The piston of a double-rod air cylinder, 10,000 a year, runs in a 50 mm bore at 10 bar and up to 800 mm/s.

- Stops: two planes 71 mm apart; travel between them 50.5 mm.
- Cushions: beyond each stop plane, a rubber lip of 27.2 mm bore sits at 1.5 mm, in a 30 mm recess that ends at 26.5 mm. The piston must close each lip 21 mm before it stops, with a 28 mm diameter.
- Rods: two 20 mm rod halves enter from both sides. Their shoulders, flat out to 18.9 mm, stand 28 mm apart and clamp the piston with 12.5 kN. A 13.2 mm stud joins them. Each has an O-ring 4 mm from its shoulder that needs a 20 mm bore.
- Rings to carry: a seal for a groove 40 mm across at its root and 4.4 mm wide; a split wear ring 49.7 x 46.7 x 10 mm; a magnet in two halves, 46 x 30 x 5 mm.

Width first: 71 - 50.5 = 20.5 mm for the rim. On each side stands a nose, 28 mm across, with a 2.5 mm taper to 26 mm that opens the rubber lip gently. The taper reaches 27.2 mm at 1.5 mm from its tip, so the nose is 21 + 1.5 + 1.5 = 24 mm long. That leaves 2.5 mm to the recess's end.

The noses also house the rods: each has a 20 mm pilot, about 20 mm deep, which covers the O-ring. Between the pilots a 28 mm web with a 13.5 mm hole takes the clamp on about 125 mm²: 12,500 / 125 = 100 MPa, well within 6061-T6.

To fit three rings in 20.5 mm, the magnet lies under the wear ring, which holds its halves in. The seal's groove is beside them, and the lands are 1.8 mm or more. The rim is 49.2 mm, so the wear ring touches the bore first.

All of it is round, so it is turned from bar.

The part in FreeCAD (millimetres):

```python
"""Piston."""

import FreeCAD as App
import Part
from FreeCAD import Vector

BORE, STROKE, CUSHION_L = 50, 50, 21  # the bore is honed, and H8 with Ra 0.4 once anodised
TRAVEL = STROKE + 0.5  # the middle of the stroke's tolerance of +1/0
BARREL_L = 38 + STROKE
EDGE = 0.3
LEAD_IN = 0.5
SPIGOT_H = 6
RING_SEAT_Z = 0.5
ROD_D = 20
PISTON_D, PISTON_HOLE_D, WEB_L = 49.2, 13.5, 28
NOSE_D, NOSE_TIP_D, NOSE_TAPER_L = 28, 26, 2.5
PISTON_GROOVE_D, PISTON_GROOVE_W, PISTON_SEAL_Z = 40, 4.4, -6
WEAR_GROOVE_D = 46.7
WEAR_W = 10
WEAR_Z = 3.3
MAGNET_BORE = 30
MAGNET_W = 5
GROOVE_PLAY = 0.3
SQUEEZE = 0.4
CUSHION_LIP_H = 7.5  # from the seat's floor to the sealing edge
GASKET_T = 2.5
STOP_H = SPIGOT_H + GASKET_T
PISTON_W = BARREL_L - 2 * STOP_H - TRAVEL
NOSE_ENTRY = NOSE_TAPER_L * (1 - 2 * SQUEEZE / (NOSE_D - NOSE_TIP_D))
NOSE_L = CUSHION_L + NOSE_ENTRY + STOP_H + RING_SEAT_Z - CUSHION_LIP_H


def section(*points):
    """A half section through (radius, z) points, to revolve about z."""
    corners = [Vector(r, 0, z) for r, z in points]
    return Part.Face(Part.makePolygon(corners + corners[:1]))


def band(inner_d, outer_d, z, width):
    """The half section of a plain ring or groove whose middle is at z."""
    low, high = z - width / 2, z + width / 2
    return section((inner_d / 2, low), (outer_d / 2, low), (outer_d / 2, high), (inner_d / 2, high))


def both_ways(points):
    """(radius, z) points, followed by their mirror image in z = 0."""
    return [*points, *((r, -z) for r, z in reversed(points) if z)]


def piston_outside():
    """From the tip of a cushion nose to the rim."""
    face, tip = PISTON_W / 2, PISTON_W / 2 + NOSE_L
    return [(NOSE_TIP_D / 2, tip), (NOSE_D / 2, tip - NOSE_TAPER_L), (NOSE_D / 2, face), (PISTON_D / 2 - EDGE, face), (PISTON_D / 2, face - EDGE)]


def piston_inside():
    """From the tip of a nose through the rod's H8 pilot to the web."""
    tip, web = PISTON_W / 2 + NOSE_L, WEB_L / 2
    return [(ROD_D / 2 + LEAD_IN, tip), (ROD_D / 2, tip - 3 * LEAD_IN), (ROD_D / 2, web), (PISTON_HOLE_D / 2 + EDGE, web), (PISTON_HOLE_D / 2, web - EDGE)]


def piston_grooves():
    """Root diameter, middle and width of the grooves for seal, wear ring and magnet."""
    return [(PISTON_GROOVE_D, PISTON_SEAL_Z, PISTON_GROOVE_W), (WEAR_GROOVE_D, WEAR_Z, WEAR_W + GROOVE_PLAY),
            (MAGNET_BORE - GROOVE_PLAY, WEAR_Z, MAGNET_W + GROOVE_PLAY)]


piston = section(*both_ways([*reversed(piston_inside()), *piston_outside()])).revolve(Vector(0, 0, 0), Vector(0, 0, 1), 360)
for root_d, z, width in piston_grooves():
    piston = piston.cut(band(root_d, BORE, z, width).revolve(Vector(0, 0, 0), Vector(0, 0, 1), 360))

result = piston
Part.show(result)
```
